A gearbox has an 8 mm hole in its flat top, through which a fitter reaches a clamp screw with a hex key, and this part closes the hole against dust and oily dirt. The hole has a 0.3 mm chamfer at its mouth and is at least 10 mm deep before it opens into a space where a collar spins; above the top face 5 mm is free. It must go in and come out by hand at each motor change and stay put under vibration, and 1,500 are needed a year.

It has to seal a plain drilled hole without a tool, so it is moulded in nitrile rubber, which stands oil. Two ribs of 8.4 mm on an 8.02 mm shank do the holding. The hole squeezes each by 0.2 mm on a 1.7 mm wall, about an eighth.

A 5 mm core, open at the inner end, lets that wall give and keeps it even. The shank is 6 mm long, so it stays 4 mm short of the spinning collar's space. The 10 mm head covers the chamfered mouth, stops the plug from going through and stands 4 mm proud, with a rounded edge. A small chamfer on the shank's end leads it in.

The head's height is there for the fingers that pull the plug out. The head lies flat on the top face, so they can only pinch the upright edge below the rounding. A 1.2 mm head would leave 0.6 mm of it, too little to hold; 4 mm leaves 3.4 mm and stays 1 mm inside the free 5 mm.

The model, in FreeCAD:

```python
"""Access plug."""

import FreeCAD as App
import Part
from FreeCAD import Vector

EDGE = 0.5
PRESS = 0.02
PLUG_D, PLUG_H = 10, 4  # tall enough for fingers to pinch
PLUG_HOLE, PLUG_SHANK_L, PLUG_CORE = 8, 6, 5
PLUG_SHANK_D = PLUG_HOLE + PRESS
PLUG_RIB_D, PLUG_RIB_R, PLUG_RIB_PITCH = 8.4, 0.5, 2  # the hole squeezes the wall at each rib by an eighth


def rod(d, z0, z1):
    """A cylinder on the z axis, between two heights."""
    return Part.makeCylinder(d / 2, abs(z1 - z0), Vector(0, 0, min(z0, z1)))


def rims(piece, *places):
    """The round edges about the z axis at each (diameter, height)."""
    return [e for e in piece.Edges if isinstance(e.Curve, Part.Circle) for d, z in places if abs(2 * e.Curve.Radius - d) < 1e-3 and (e.Curve.Center - Vector(0, 0, z)).Length < 1e-3]


head = rod(PLUG_D, 0, PLUG_H)
head = head.makeFillet(0.6, rims(head, (PLUG_D, PLUG_H)))
shank = rod(PLUG_SHANK_D, -PLUG_SHANK_L, 0)
shank = shank.makeChamfer(EDGE, rims(shank, (PLUG_SHANK_D, -PLUG_SHANK_L)))
ribs = [Part.makeTorus(PLUG_RIB_D / 2 - PLUG_RIB_R, PLUG_RIB_R, Vector(0, 0, z)) for z in (-PLUG_RIB_PITCH, -2 * PLUG_RIB_PITCH)]
plug = head.fuse([shank] + ribs)
plug = plug.cut(rod(PLUG_CORE, -PLUG_SHANK_L, 0)).removeSplitter()

result = plug
Part.show(result)
```
